The controller of a classroom robot needs a floor under it, one that keeps loose leads off its soldered pins and lets pupils see them. We make 300 robots a year.

Take the middle of four M3 pillars as datum; they stand 32 mm apart across and 46 along. The part lies on them. The controller, 76 × 54 mm, sits 3 mm above it on spacers at the same four screws. Its wire terminals are at the sides, 34 mm from the middle, and two bumpers 29 mm from the middle support it there. A pupil's screwdriver presses on a terminal with 20 N, which puts 28 N on a bumper.

Behind, the battery box's lid stands 33.2 mm from the datum at the same height. Flat sensor leads, together about 15 mm wide, come from underneath and must rise at the rear, near the middle. Room temperature, indoors.

Visible leads underneath mean a clear sheet, and a flat part with four holes needs only a laser: 3 mm cast acrylic, cut with its film on.

The deck is as wide as the controller, 76 mm, so it lies under the board's full width and both bumpers. It is 60 mm long, 3 mm more than the controller at each end. That leaves 3.2 mm to the battery lid, too tight for leads that have to bend upward, so a notch 24 mm wide and 5 deep in the rear edge lets them through.

The screwdriver sets the thickness. A bumper stands 13 mm outside the line of pillars, so 28 N bends the sheet with 360 N mm. Even if only 20 mm of its length works, that is 360 / 30 mm³ = 12 MPa, about a sixth of what acrylic bears. The holes are 3.4 mm, and the corners have a 3 mm radius.

The model, in CadQuery:

```python
"""Board deck."""

import cadquery as cq

M3_CLEAR = 3.4
ACRYLIC = 3
PILLAR_SPAN = (32, 46)
SHELF_W, SHELF_L, SHELF_R = 76, 60, 3
SHELF_NOTCH = (24, 5)  # lets the ribbons up at the rear


notch = (
    cq.Workplane("XY", origin=(0, SHELF_L / 2, 0))
    .box(SHELF_NOTCH[0], 2 * SHELF_NOTCH[1], ACRYLIC, centered=(True, True, False))
    .edges("|Z")
    .fillet(SHELF_R)
)

deck = (
    cq.Workplane("XY")
    .box(SHELF_W, SHELF_L, ACRYLIC, centered=(True, True, False))
    .edges("|Z")
    .fillet(SHELF_R)
    .cut(notch)
    .faces(">Z")
    .workplane(origin=(0, 0, 0))
    .rarray(*PILLAR_SPAN, 2, 2)
    .hole(M3_CLEAR)
)

result = deck
```
